A tube links a small robot's wrist to its claw, and the claw's motor and circuit board sit inside it. All distances are from the wrist axis.

- Wrist end: bonded in a Ø63.1 socket whose floor is at 34. A 4 mm dowel at 39.5 sets its angle.
- Claw end: a mounting ring, Ø59.9 and 7 thick, with a 0.5 chamfer round its rear edge, is bonded in from the front with its rear face at 151. A 3 mm dowel at 154.5 holds it, 35° clockwise from the wrist's dowel, seen from the claw.
- The claw's spigot, also Ø59.9, follows the ring, and its Ø63 flange begins at 164.
- Motor, board and plugs need Ø57 clear.
- Bending moment up to 22 N m.
- The weight hangs at the end of the arm, so keep it low.
- Yearly need: 100.

Both ends need accurate diameters on one axis, so the tube is turned in 6061, Ø63 outside and 130 mm long, from 34 to 164.

A 59 mm bore clears the motor and board and leaves a 2 mm wall. 22 N m on a section modulus of 5,665 mm³ is 4 MPa, so strength doesn't decide the wall; it only has to be stiff enough to turn and handle.

From 151 to the claw end the bore opens to 60, which seats the ring and then guides the claw's spigot. Round this seat the wall is 1.5 mm, which the same moment loads to 5 MPa.

A lip behind the seat, 57.5 mm in bore and 2 mm long, sets the ring's depth while the glue cures. A plain step from 60 to 59 would give the ring no flat to land on: its chamfer leaves a rear face of Ø58.9, which enters a 59 mm bore, and the chamfer would stop on the step's edge about 0.05 mm too deep, or more once that edge is deburred. On the lip, whose edges are broken by 0.3 mm, the ring bears on a flat 0.4 mm wide. The corner behind the seat may have a radius of up to 0.4 mm, which the ring's chamfer clears.

The lip leaves 0.25 mm all round the Ø57 that motor, board and plugs need. It adds 0.7 g, where a 57.5 mm bore all the way to the wrist end would add 43 g. The 59 mm bore is therefore turned from the wrist end, and stops at the lip.

The two dowel holes go through one wall only and are 0.02 larger than their pins, because the pins grip in the pieces they join.

The model, in CadQuery:

```python
"""Fore tube."""

import math
import cadquery as cq

SNUG = 0.02
BREAK = 0.3
TUBE_WALL = 2
FORE_TUBE_D = 63
TUBE_PIN = 4
WRIST_BUTT = 34
WRIST_PIN = 39.5
PALM_BACK = 165
GRIP_MOTOR_Z = 158
TUBE_RING_Z = 151
RING_SEAT_D = 60
RING_LIP_D = 57.5  # the ring lands on this lip; its chamfered rear face, 58.9 across, would enter the main bore
RING_LIP_L = 2
RING_PIN = 3
RING_PIN_ANGLE = 235


def radial(radius, angle, z):
    """A place on a round face that looks outward."""
    x, y = math.cos(math.radians(angle)), math.sin(math.radians(angle))
    return cq.Workplane(cq.Plane(origin=(radius * x, radius * y, z), xDir=(0, 0, -1), normal=(x, y, 0)))


def drilled(place, d, depth):
    return place.circle(d / 2).extrude(-depth)


RING_PIN_Z = (TUBE_RING_Z + GRIP_MOTOR_Z) / 2

r, bore, seat, lip, top = FORE_TUBE_D / 2, FORE_TUBE_D / 2 - TUBE_WALL, RING_SEAT_D / 2, RING_LIP_D / 2, PALM_BACK - 1
tube = (
    cq.Workplane("XZ")
    .polyline([(bore, WRIST_BUTT), (r, WRIST_BUTT), (r, top), (seat, top), (seat, TUBE_RING_Z),
               (lip, TUBE_RING_Z), (lip, TUBE_RING_Z - RING_LIP_L), (bore, TUBE_RING_Z - RING_LIP_L)])
    .close()
    .revolve(360, (0, 0, 0), (0, 1, 0))
    # both ends of the tube, then both edges of the lip
    .edges("<Z or >Z").chamfer(BREAK)
    .edges(cq.selectors.RadiusNthSelector(0)).chamfer(BREAK)
)
tube = tube.cut(drilled(radial(r, 90, WRIST_PIN), TUBE_PIN + SNUG, 2 * TUBE_WALL))
tube = tube.cut(drilled(radial(r, RING_PIN_ANGLE + 180, RING_PIN_Z), RING_PIN + SNUG, 2 * TUBE_WALL))

result = tube
```
